This part closes the top of a palm-sized drone's body. 200,000 are needed a year. Datum: x toward the tail, z up from the floor.

1. It fits over the lower shell's rim, which ends at z 53 and is 41 mm wide at x 0 and 48 at x -41. Its two corners at the nose, at (-63.6, ±13.1), are sharp.
2. Four 1.7 x 5 mm screws come up through towers at (-41, ±11) and (60, ±17.4). Each tower's top, at z 51.65, has a recess 4.2 mm across and 0.9 deep.
3. It steadies two upright hinge posts at (61, ±31.3). They end at z 51.65 and have an open 4.4 mm bore.
4. A finger must work a switch at (43, 0) from above. The switch's plunger ends at z 58, travels 0.25 mm and must be free at rest.
5. It presses a foam pad, 6 x 6 x 4 mm, on a sensor at (29, -9.5) whose top is at z 51.95.
6. It is used indoors and in calm, dry weather.
7. The arms' roots, with their tops at z 51.5, lie under its edge, and the rear ones swing there round the hinge posts. The propellers' blades sweep over its sides, down to about z 61.

At this volume an ABS moulding can hold the cover, the button and all the seats in one piece. Walls are 1.2 mm, and the skirt leans 2° so that it leaves the mould. At the nose its corners are rounded to 1.3 mm outside but only to 0.2 mm inside, because the rim's corners are sharp there. With 1.3 mm inside as well, they would overlap the rim's by 0.4 mm; 0.2 mm leaves 0.08 mm of play across the corner, and the wall stays about 1.2 mm thick.

The button is a tongue cut free by a 0.5 mm keyhole slot. Its neck is 3.3 mm wide and thinned to 0.95 mm from inside, so that it bends easily. A pin under it ends at z 58.3, 0.3 mm above the switch. With the switch's own travel it moves 0.55 mm, 10 mm from the root, which is about 3° of bend.

Four bosses enter the towers' recesses and take the screws in 1.35 mm pilot holes, so the same features locate and fasten the shell. Two longer spigots reach 3.5 mm into the hinge posts and steady their tops, with crossed ribs resting on the posts' ends. A ring at z 54.8 holds the 4 mm foam on the sensor, whose top lies 2.85 mm lower. The ring's 3.8 mm bore is wider than the sensor, which is 2.5 x 2 mm, so the foam partly gives into the bore and presses only lightly.

CAD program (CadQuery, mm):

```python
"""Top shell."""

import math
import cadquery as cq

ROTOR_X, ROTOR_Y = 81, 82
FRONT_HEADING, REAR_HEADING = 120, 68.5  # of the right arms, from +x
SEAM = 43  # height of the joint between an arm's two halves; an arm's sizes count from there and from its rotor axis
HUB_TOP = 68
WALL, DRAFT, PIN_DRAFT = 1.2, 0.7, 0.55
SHELL_PILOT = 1.35
SHELL_BOSS = 4.0
LARGE_BORE = 4.4
SKIRT_Z, SKIRT_DRAFT, LUG_R = 52, 2, 7
CORNER_R, INNER_CORNER_R = 1.3, 0.2  # at the nose; the inner one clears the sharp corners of the lower shell's rim
RIM_EDGES = [(0.9, [(5, 21.7, 56)]), (0.8, [(58.3, 37.7, 54.3), (73.5, 16.1, 58.1)])]  # radius, and a point on each edge: side; lug and flank
CANOPY = [(-62, 0), (-65.4, 13.7), (-41, 25.5), (0, 21.8), (53, 27), (66.7, 27.2), (72.8, 17.3), (82, 8)]
ROOF = [(-70, 59.2, 25, 1.2), (-55, 60.2, 25, 3.2), (-40, 61, 25, 5.2), (-20, 61.6, 22.6, 5.8), (0, 61.8, 21.8, 6), (25, 62, 23, 6.1), (48, 62, 26, 5.9), (68, 58.8, 27, 6), (90, 51.5, 27, 6)]
SPINE = [(-40, 60.4, 1.6, 0.2), (-24, 61.9, 2.5, 0.2), (-8, 62.7, 3.3, 0.3), (8, 63.7, 4.1, 0.4), (24, 65.4, 4.9, 0.5), (40, 67.2, 5.7, 0.6), (53, 67.3, 6.2, 0.7), (66, 65.3, 6.6, 0.7), (77, 61.7, 6.8, 0.7), (88, 56.6, 6.8, 0.6)]
SPINE_FLANK = 9  # degrees
CREASE = [(-27, 61), (-18, 60.8), (-9, 59.4), (0, 57.4), (9, 54.9)]
CREASE_FRONT, CREASE_REAR = 0.32, (0.04, 0.0024)  # slope of its front; slope and bend of its rear
BUTTON_X, BUTTON_D, TONGUE_X, TONGUE_W, TONGUE_SLOT = 40.6, 7.6, 33, 3.3, 0.5
TONGUE_T, BUTTON_GAP = 0.95, 0.3  # the neck, thinned from inside; the pin's free travel to the switch
POST_TOP = 51.65
TOWERS = [(-41, -11), (-41, 11), (60, -17.4), (60, 17.4)]
PILOT_DEPTH = 0.9
POST_PILOT = 3.5
REAR_PIVOT = -54.5
BOARD_Z = 50
BOARD_T = 1
SWITCH_X = 43
SWITCH_TOP = 7
BAROMETER_AT = (29, -9.5)
FOAM_SEAT_Z, FOAM_SEAT_D = 54.8, 5.8  # the top shell's ring, which carries the barometer's foam


def tan(degrees):
    return math.tan(math.radians(degrees))


SIDES = (-1, 1, -1, 1)
HEADINGS = [side * heading for side, heading in zip(SIDES, (FRONT_HEADING, FRONT_HEADING, REAR_HEADING, REAR_HEADING))]
ARMS = [cq.Location((end * ROTOR_X, side * ROTOR_Y, SEAM), (0, 0, heading)) for end, side, heading in zip((-1, -1, 1, 1), SIDES, HEADINGS)]
PIVOTS = [arm * cq.Location((REAR_PIVOT, 0, -SEAM)) for arm in ARMS[2:]]  # on the floor, under the rear folds


def group(shapes):
    return cq.Workplane("XY").newObject(shapes)


def nearest(shapes, x, y, z):
    point = cq.Vertex.makeVertex(x, y, z)
    return min(shapes, key=lambda shape: shape.distance(point))


def post(d, z0, z1, at=(0, 0), draft=DRAFT):
    """A round boss or cored hole, d across at z0, that narrows toward z1."""
    height = abs(z1 - z0)
    return cq.Solid.makeCone(d / 2, d / 2 - height * tan(draft), height, cq.Vector(*at, z0), cq.Vector(0, 0, z1 - z0))


def rib(x0, x1, y0, y1, z0, z1, draft=DRAFT):
    """A rib or pocket with these sizes at z0, that narrows toward z1."""
    def level(z, less):
        xa, xb, ya, yb = min(x0, x1) + less, max(x0, x1) - less, min(y0, y1) + less, max(y0, y1) - less
        return cq.Wire.makePolygon([cq.Vector(xa, ya, z), cq.Vector(xb, ya, z), cq.Vector(xb, yb, z), cq.Vector(xa, yb, z)], close=True)
    return cq.Solid.makeLoft([level(z0, 0), level(z1, abs(z1 - z0) * tan(draft))], True)


def hollow_side(*points):
    """A hollow arc of the outline, as a function: a point's depth inside it, and the inward normal there."""
    arc = cq.Edge.makeThreePointArc(*points)
    center, radius = arc.arcCenter(), arc.radius()
    return lambda p: ((p - center).Length - radius, (p - center).normalized())


def straight_side(start, end):
    """The same for a straight side, with the inside on its right."""
    along = (end - start).normalized()
    inward = cq.Vector(along.y, -along.x, 0)
    return lambda p: ((p - start).dot(inward), inward)


def rounded_corner(a, b, near, inset, radius):
    """Three points of the arc that joins two inset sides; the radius is negative in a hollow corner."""
    center = near
    for _ in range(12):
        (depth_a, na), (depth_b, nb) = a(center), b(center)
        da, db = inset + radius - depth_a, inset + radius - depth_b
        det = na.x * nb.y - na.y * nb.x
        center = center + cq.Vector((da * nb.y - db * na.y) / det, (db * na.x - da * nb.x) / det, 0)
    na, nb = a(center)[1], b(center)[1]
    return [center - normal * radius for normal in (na, (na + nb).normalized(), nb)]


def canopy_plan(inset, corner_r):
    """The waisted outline through its eight points."""
    nose, corner, shoulder, waist, lug_front, lug_rear, flank, tail_corner = [cq.Vector(x, y, 0) for x, y in CANOPY]

    def other(point):
        return cq.Vector(point.x, -point.y, 0)

    def on_lug(x, y):
        return cq.Vector(*(PIVOTS[1] * cq.Location((x, y, 0))).toTuple()[0])

    nose_side = hollow_side(other(corner), nose, corner)
    front_side = straight_side(corner, shoulder)
    waist_side = hollow_side(shoulder, waist, lug_front)
    lug_left = straight_side(on_lug(-12, LUG_R), on_lug(0, LUG_R))
    lug_right = straight_side(on_lug(0, -LUG_R), on_lug(-12, -LUG_R))
    flank_side = hollow_side(lug_rear, flank, tail_corner)

    at_corner = rounded_corner(nose_side, front_side, corner, inset, corner_r)
    at_shoulder = rounded_corner(front_side, waist_side, shoulder, inset, 4)
    at_lug_front = rounded_corner(waist_side, lug_left, lug_front, inset, -2)
    at_lug_rear = rounded_corner(lug_right, flank_side, lug_rear, inset, -2)
    lug_r = LUG_R - inset
    lug_end = [on_lug(0, lug_r), on_lug(lug_r, 0), on_lug(0, -lug_r)]

    # the tail is round, and tangent to both flanks
    inward = flank_side(tail_corner)[1]
    tail_r = -tail_corner.y / inward.y
    tail = cq.Vector(tail_corner.x + inward.x * tail_r + tail_r - inset, 0, 0)
    tail_start = tail_corner + inward * inset

    half = [
        at_corner,
        at_shoulder,
        [at_shoulder[2], waist + waist_side(waist)[1] * inset, at_lug_front[0]],
        at_lug_front,
        lug_end,
        at_lug_rear,
        [at_lug_rear[2], flank + flank_side(flank)[1] * inset, tail_start],
    ]
    arcs = [
        *half,
        [tail_start, tail, other(tail_start)],
        *([other(point) for point in reversed(arc)] for arc in reversed(half)),
        [other(at_corner[0]), nose + cq.Vector(inset, 0, 0), at_corner[0]],
    ]
    edges = []
    for arc, following in zip(arcs, arcs[1:] + arcs[:1]):
        edges.append(cq.Edge.makeThreePointArc(*arc))
        if (following[0] - arc[2]).Length > 1e-6:
            edges.append(cq.Edge.makeLine(arc[2], following[0]))
    return cq.Wire.assembleEdges(edges)


def section(curve, points):
    """A closed section: a curved top edge, and straight lines through the points."""
    return cq.Wire.assembleEdges([curve, *(cq.Edge.makeLine(a, b) for a, b in zip(points, points[1:]))])


def roof_section(x, crown, half, fall, inset):
    """A rounded gable."""
    ys = [-33, -24, -16, -9, -4, 0, 4, 9, 16, 24, 33]
    top = [cq.Vector(x, y, crown - 1.04 * inset - fall * (math.hypot(y / half, 0.3) - 0.3) / 0.744) for y in ys]
    return section(cq.Edge.makeSpline(top, parameters=[float(y + 33) for y in ys]), [top[-1], cq.Vector(x, 33, 35), cq.Vector(x, -33, 35), top[0]])


def spine_section(x, top, half, arch, inset):
    top, half = top - inset * 1.03, half - inset
    edge, foot = top - arch, half + (top - arch - 48) * tan(SPINE_FLANK)
    left, right = cq.Vector(x, -half, edge), cq.Vector(x, half, edge)
    return section(cq.Edge.makeThreePointArc(left, cq.Vector(x, 0, top), right), [right, cq.Vector(x, foot, 48), cq.Vector(x, -foot, 48), left])


def crease_section(out, peak, inset):
    """Across the left lug: a steep front, and a rear that runs out to the tail."""
    peak -= 1.07 * inset
    rear = [cq.Vector(out, y, peak - CREASE_REAR[0] * y - CREASE_REAR[1] * y * y) for y in (0, 19, 38)]
    return section(cq.Edge.makeThreePointArc(*rear), [rear[2], cq.Vector(out, 38, 40), cq.Vector(out, -20, 40), cq.Vector(out, -20, peak - 20 * CREASE_FRONT), rear[0]])


def canopy(inset=0.0):
    """The top shell as a solid; with an inset, the room in it, which reaches below the skirt."""
    corner_r = INNER_CORNER_R if inset else CORNER_R
    outline = cq.Solid.makeLoft([canopy_plan(inset + z * tan(SKIRT_DRAFT), corner_r).moved(cq.Location((0, 0, SKIRT_Z + z))) for z in (-2 * inset, 16.5)], True)
    wing = cq.Workplane(obj=cq.Solid.makeLoft([crease_section(*row, inset) for row in CREASE]).moved(PIVOTS[0]))
    wing = wing.intersect(cq.Workplane("XY").box(300, 100, 200).translate((0, -52, 0)))
    spine = cq.Workplane(obj=cq.Solid.makeLoft([spine_section(*row, inset) for row in (SPINE[2:] if inset else SPINE)]))
    if not inset:
        # the two long edges beside the arched top
        spine = spine.edges().filter(lambda e: e.Length() > 100 and e.Center().z > 55).fillet(0.7)
    body = (
        cq.Workplane(obj=cq.Solid.makeLoft([roof_section(*row, inset) for row in ROOF]))
        .union(group([wing.val(), wing.val().mirror("XZ")]))
        .union(spine)
        .intersect(cq.Workplane(obj=outline))
    )
    if not inset:
        for radius, places in RIM_EDGES:
            edges = body.edges().vals()
            body = body.newObject([nearest(edges, x, side * y, z) for x, y, z in places for side in (-1, 1)]).fillet(radius)
    return body


def tongue_slot():
    """The keyhole slot that frees the power button."""
    def keyhole(more, start):
        neck = cq.Workplane("XY", origin=((start + BUTTON_X) / 2, 0, 64.5)).rect(BUTTON_X - start, TONGUE_W + more).extrude(4)
        return cq.Workplane("XY", origin=(BUTTON_X, 0, 64.5)).circle((BUTTON_D + more) / 2).extrude(4).union(neck)
    return keyhole(2 * TONGUE_SLOT, TONGUE_X).cut(keyhole(0, TONGUE_X - 1))


def make_top_shell():
    foam_seat = cq.Workplane(obj=post(FOAM_SEAT_D + 0.2, 64, FOAM_SEAT_Z, BAROMETER_AT)).cut(cq.Workplane(obj=post(FOAM_SEAT_D - 2, FOAM_SEAT_Z, 64, BAROMETER_AT)))
    room = canopy(WALL / 2).union(cq.Workplane(obj=rib(-60, 80, -36, 36, 45, SKIRT_Z, 0)))
    inside = (
        cq.Workplane("XY")
        .union(group([post(SHELL_BOSS + 0.3, 64, POST_TOP - PILOT_DEPTH, at) for at in TOWERS]))
        .union(group([rib(*span, 60, POST_TOP).moved(pivot) for pivot in PIVOTS for span in ((-0.55, 0.55, -6.6, 6.6), (-6, 6.6, -0.55, 0.55))]))
        .union(group([post(LARGE_BORE + 0.15, 64, POST_TOP - POST_PILOT).moved(pivot) for pivot in PIVOTS]))  # these enter the rear folds' posts
        .cut(group([post(SHELL_PILOT, POST_TOP - PILOT_DEPTH, 64, at, PIN_DRAFT) for at in TOWERS]))
        .cut(group([post(2, POST_TOP - POST_PILOT, 55, draft=PIN_DRAFT).moved(pivot) for pivot in PIVOTS]))
        .union(foam_seat)
        .union(cq.Workplane(obj=post(2.3, 67, BOARD_Z + BOARD_T + SWITCH_TOP + BUTTON_GAP, (SWITCH_X, 0))))
        .intersect(room)
    )
    neck = cq.Workplane(obj=cq.Solid.makeLoft([spine_section(*row, TONGUE_T) for row in SPINE[2:]]))
    neck = neck.intersect(cq.Workplane(obj=rib(TONGUE_X - 1, BUTTON_X - 2, -2.6, 2.6, 62, HUB_TOP, 0)))
    return canopy().cut(canopy(WALL)).union(inside).cut(neck).cut(tongue_slot())


result = make_top_shell()
```
